- Holds a filter element from below and keeps swirling air from picking up the water collected in the bowl.
- All heights from the element's lower end, upward.
- Element: 30 mm outside, 22 mm bore, 45 mm long; its lower end must be closed and centred.
- Rod on the axis: M12x1.5 male from 5.5 to 31 mm, with a 13 mm hexagon above it.
- Air flows up inside the element, round the rod.
- Bowl: inner radius about 19 mm here; water must run down along it. Highest water level at -14.5 mm.
- Removed and refitted with bare, possibly oily fingers.
- Water and mineral oil, 5 to 50 °C.
- Quantity: 60,000 a year.

POM stands the water and oil and lets a plastic thread run freely, and one moulding combines cap, nut and shield.

The top face closes the element, and a low 21.8 mm spigot centres it. From there a skirt flares to 17 mm radius, 10 mm further down. It leaves a 2 mm gap to the bowl, enough for water to run down the wall, and shades the still water below. Its edge stays 4.5 mm above the highest level.

A threaded boss rises 29.5 mm inside the element and engages the rod over 24 mm. That is 16 turns, so removal takes a while. About 160 mm² stays free between boss and element for the air.

For the fingers, a wing 1.5 mm thick and 7.5 mm high crosses the hollow under the skirt. It ends just inside the skirt's edge, so it takes no water space.

CAD program (FreeCAD, mm):

```python
"""Baffle."""

import math

import FreeCAD as App
import Part
from FreeCAD import Vector

ROD_D = 12
ELEMENT_D = 30
ELEMENT_BORE = 22
BAFFLE_R = 17
BAFFLE_BOSS = 29.5
ROD_THREAD = 25.5


def turned(*points):
    """An outline of (radius, height) revolved about z; a third number rounds that corner."""
    places = [Vector(0, p[0], p[1]) for p in points]
    corners = []
    for i, p in enumerate(points):
        corner = places[i]
        if len(p) == 2:
            corners.append([corner])
            continue
        radius = p[2]
        before = (places[i - 1] - corner).normalize()
        after = (places[(i + 1) % len(places)] - corner).normalize()
        half = before.getAngle(after) / 2
        setback = radius / math.tan(half)
        middle = corner + (before + after).normalize() * (radius / math.sin(half) - radius)
        corners.append([corner + before * setback, middle, corner + after * setback])

    edges = []
    for i, corner in enumerate(corners):
        if len(corner) == 3:
            edges.append(Part.Arc(*corner).toShape())
        following = corners[(i + 1) % len(corners)]
        edges.append(Part.LineSegment(corner[-1], following[0]).toShape())
    return Part.Face(Part.Wire(edges)).revolve(Vector(0, 0, 0), Vector(0, 0, 1), 360)


def tapered(z, width, height, depth, draft):
    """A drafted rectangular pad that stands on a plane."""
    spread = -depth * math.tan(math.radians(draft))
    outlines = []
    for level, grow in ((z, 0), (z + depth, spread)):
        x, y = width / 2 + grow, height / 2 + grow
        outlines.append(Part.makePolygon([Vector(-x, -y, level), Vector(x, -y, level), Vector(x, y, level),
                                          Vector(-x, y, level), Vector(-x, -y, level)]))
    return Part.makeLoft(outlines, True, True)


spigot = ELEMENT_BORE / 2 - 0.1
baffle = turned((0, -2), (ELEMENT_D / 2 - 1.5, -2, 1), (BAFFLE_R - 2, -10), (BAFFLE_R, -10), (ELEMENT_D / 2 + 0.2, 0), (spigot, 0), (spigot - 0.2, 1.2),
                (ROD_D / 2 + 2.3, 1.2, 0.8), (ROD_D / 2 + 2, BAFFLE_BOSS), (ROD_D / 2, BAFFLE_BOSS), (ROD_D / 2, BAFFLE_BOSS - ROD_THREAD - 1),
                (ROD_D / 2 - 0.9, BAFFLE_BOSS - ROD_THREAD - 2), (ROD_D / 2 - 1, 0.5, 1), (0, 0.5))
# A wing across the skirt, for the fingers
baffle = baffle.fuse(tapered(-9.5, 1.5, ELEMENT_D, 8, -1)).removeSplitter()

result = baffle
Part.show(result)
```
